Laboratory staff identify samples by marks on the top of a clear polypropylene 96-well plate. This piece provides the surface for them. Each plate has one, so 2,000,000 are needed a year.

Heights are from the plate's underside, plan sizes from its centre.

- It fills a groove with its floor at 13.0 mm and its edges at 14.0 mm. The groove measures 121 × 79 mm outside and 110 × 74 mm inside, with walls drafted 1°.
- At the front right corner its floor is open between 45° lines 66.5 and 67.7 mm out. White must show through the clear wall below the outer line, down to 6.1 mm.
- It takes laser characters 1.5 mm high, and pencil.
- Nothing may stand above 14.0 mm, where the next plate rests.
- It must not come loose or trap liquid, from -86 to 121 °C, in ethanol, bleach or DMSO.
- No marking additive may reach the wells, whose rims begin 1.4 mm inside the groove.

A loose ring would need fastening and would leave a crevice, so I inject this one straight into the groove. Polypropylene fuses to the polypropylene plate and bears the same heat and liquids. White pigment and a laser additive go into this shot only, which keeps them out of the wells.

The ring is 1.0 mm thick and flush with the groove's edges. It is 5.5 mm wide at the ends and 2.5 mm along the sides, enough for 1.5 mm characters. At the front right a 1.2 mm tab runs down through the opening and shows white through the wall.

The gates need care, because nothing may stand above 14.0 mm. I put them in two 4 mm square seats, 0.3 mm deep, at the back right and front left. Each stub can then stay below the top face, and 0.7 mm of plastic remains under the seat. Opposite corners let the melt run both ways round the ring.

The part in CadQuery (millimetres):

```python
"""Border."""

from math import radians, sqrt, tan
import cadquery as cq

WALL = 1.2
DRAFT = 1
FLANGE_H = 6.1
HEIGHT = 14.4
SKIRT_L, SKIRT_W, SKIRT_R = 123.4, 81.4, 2
CORNER_CUT = 5  # beside H12
DECK_L, DECK_W, DECK_R = 110, 74, 1.5
RIM_H = 0.4
BORDER_T, TAB_T = 1, 1.2
BED_T = 0.8  # the clear bed that it fuses to, which joins deck and skirt all round
SEAT = 4  # square gate seats beside A12 and H1
SEAT_DEPTH = 0.3
TOP_Z = HEIGHT - RIM_H
BORDER_Z = TOP_Z - BORDER_T
BED_Z = BORDER_Z - BED_T
LEAN = tan(radians(DRAFT))


def skirt_outline(grow):
    """The skirt's top outline with its cut corner, grown all round."""
    x, y = SKIRT_L / 2 + grow, SKIRT_W / 2 + grow
    return (
        cq.Sketch()
        .rect(2 * x, 2 * y)
        .vertices(">X and <Y")
        .chamfer(CORNER_CUT + grow * (2 - sqrt(2)))
        .reset()
        .vertices()
        .fillet(SKIRT_R + grow)
        .reset()
    )


def inlay():
    """The room that the border takes in the body."""
    cut_face = cq.Plane(
        origin=((SKIRT_L - CORNER_CUT) / 2, (CORNER_CUT - SKIRT_W) / 2, TOP_Z),
        xDir=(1, 1, 0),
        normal=(1, -1, sqrt(2) * LEAN),
    )
    # Tab that lines the cut corner, through the bed and down to the flange
    corner = cq.Workplane(cut_face).workplane(offset=-WALL - TAB_T).rect(40, 40).extrude(10)
    tab = (
        cq.Workplane("XY", origin=(0, 0, FLANGE_H))
        .placeSketch(skirt_outline((BED_Z - FLANGE_H) * LEAN - WALL))
        .extrude(BED_Z - FLANGE_H, taper=DRAFT)
        .intersect(corner)
        .faces(">Z")
        .wires()
        .toPending()
        .extrude(BED_T)
    )
    # Ring between skirt and deck
    deck = (
        cq.Workplane("XY", origin=(0, 0, BORDER_Z))
        .placeSketch(cq.Sketch().rect(DECK_L, DECK_W).vertices().fillet(DECK_R).reset())
        .extrude(BORDER_T, taper=DRAFT)
    )
    ring = (
        cq.Workplane("XY", origin=(0, 0, BORDER_Z))
        .placeSketch(
            skirt_outline(-WALL),
            skirt_outline(BORDER_T * LEAN - WALL).moved(cq.Location(cq.Vector(0, 0, BORDER_T))),
        )
        .loft(ruled=True)
        .cut(deck)
    )
    return ring.union(tab)


# Gate seats, which run out at the skirt
seats = (
    cq.Workplane("XY", origin=(0, 0, TOP_Z))
    .pushPoints([(SKIRT_L / 2, SKIRT_W / 2), (-SKIRT_L / 2, -SKIRT_W / 2)])
    .rect(2 * (SEAT + WALL), 2 * (SEAT + WALL))
    .extrude(-SEAT_DEPTH)
)

result = inlay().cut(seats)
```
